Each end of a toy robot's crankshaft needs a crank that swings a leg. Distances are from the crankshaft's middle, outward.

The shaft is 3 mm steel and ends at 19. From 14.1 outward it has a flat, 1 mm from its axis; the flats of its two ends lie on opposite sides, so that the cranks stand half a turn apart. The pelvis wall that carries it ends at 13.8, and the crank turns in an 8.4 opening. The leg's skin begins at 21, with a window 7.8 high. Inside the leg, two spring wires of 1.2 stand upright at 29.2 and 33.75, one on each side of the pin, with 3.9 between them. Throw is 1.6. Either wire may push with 14 N when a child holds the leg. It turns at 60 rpm, greased. One design must serve both ends. 300,000 a year.

The pin is a cantilever, and that sizes it. The outer wire pushes with 14 N at 13.5 from the crank's face, or 188 N·mm; on a 4 mm root that is 30 MPa. Acetal carries it and slides on the steel wire, so head and pin are one moulding.

The pin is 14.6 long and reaches past the outer wire. It tapers from 4 to 3.73, which is its draft, and is below 3.9 where the wires stand. The head is 7.6 across and 6.2 long, between the pelvis wall and the leg's skin.

Its blind bore is 2.94 with a flat, 5.2 deep, so it presses onto the shaft and can go on one way only. The flat lies on the pin's side, so the shaft's flats alone set the timing, and the same crank fits either end.

The part in build123d (millimetres):

```python
"""Crank. Its bore has a flat, and goes on up to the step of the crankshaft's.

z = 0 is its inner face, 14.1 from the crankshaft's middle; z points outward along the shaft's axis.
"""

from build123d import *

CRANK_THROW = 1.6
TIGHT = 0.06
CRANKSHAFT_D = 3
CRANK_FLAT = 1
CRANK_D, CRANK_X, CRANK_PIN_D, CRANK_PIN_L = 7.6, (14.1, 20.3), 4, 14.6
ON_FLOOR = (Align.CENTER, Align.CENTER, Align.MIN)


def outline(*runs):
    """A face inside runs of points: each run a spline, with straight lines between the runs."""
    edges = []
    for run, after in zip(runs, runs[1:] + runs[:1]):
        if len(run) > 1:
            edges.append(Edge.make_spline([Vector(p) for p in run]) if len(run) > 2 else Edge.make_line(*run))
        if run[-1] != after[0]:
            edges.append(Edge.make_line(run[-1], after[0]))
    return Face(Wire(edges))


def polygon(points):
    return outline(*[[p] for p in points])


def turned(profile):
    """A body of revolution about z through (r, z)."""
    return Solid.revolve(Plane.XZ * polygon(profile), 360, Axis.Z)


length, r = CRANK_X[1] - CRANK_X[0], (CRANKSHAFT_D - TIGHT) / 2
seat = turned([(0, 0), (r + 0.15, 0), (r, 0.3), (r, length - 1), (0, length - 1)])
with BuildPart() as crank:
    Cone(CRANK_D / 2 - 0.07, CRANK_D / 2, length, align=ON_FLOOR)
    with Locations((CRANK_THROW, 0, length)):
        Cone(CRANK_PIN_D / 2, CRANK_PIN_D / 2 - 0.135, CRANK_PIN_L, align=ON_FLOOR)
    chamfer(crank.edges().group_by(Axis.Z)[-1], 0.4)
    add(seat.split(Plane.YZ.offset(CRANK_FLAT - TIGHT / 2), Keep.BOTTOM), mode=Mode.SUBTRACT)

result = crank.part
```
